Each half of a drone's elevator needs a hinge that is light, free of play and closed to the air. The tailplane and the elevator are both foam, with their edges 0.5 mm on either side of the hinge line, and both can have a slit 0.4 mm wide in their mid-plane. Along the hinge, measured from the inner end, the tailplane's slit runs from 21 to 147 mm, and a plastic coupler fills the first 19 mm. The elevator swings 20° each way, and air at 25 m/s pulls on each half with about 1.3 N. With two in an aircraft, 6,000 are used a year.

Over a gap of only 1 mm, a 20° swing bends the hinge to a radius of about 3 mm. A solid plastic strip 0.4 mm thick would stretch by 0.2 / 3, or 7%, at its surface on every stroke. In cloth the fibres slide past each other instead, so it bends easily.

The strip is 7 mm wide. Less the gap, that leaves 3 mm glued in each slit. It is 124 mm long, from 22 to 146 mm, which clears the coupler and leaves 1 mm at each end of the slit for fitting. The air's pull comes to 0.01 N per millimetre of hinge, so the glue is hardly loaded.

Corners of 1 mm radius slip into the slits without catching. A steel-rule die cuts the strip from sheet in one stroke.

The model, in CadQuery:

```python
"""Elevator web. x runs along the hinge; the origin is the strip's middle, 84 mm from the hinge's inner end."""

import cadquery as cq

ELEVATOR_L = 155
WEB_W = 7
WEB_T = 0.4
WEB_R = 1
COUPLER_L = 19
WEB_ENDS = (COUPLER_L + 3, 9)  # free of cloth at a hinge's root and tip


def web_length(length):
    return length - sum(WEB_ENDS)


length = ELEVATOR_L

web = cq.Workplane("XY").box(web_length(length), WEB_W, WEB_T).edges("|Z").fillet(WEB_R)

result = web
```
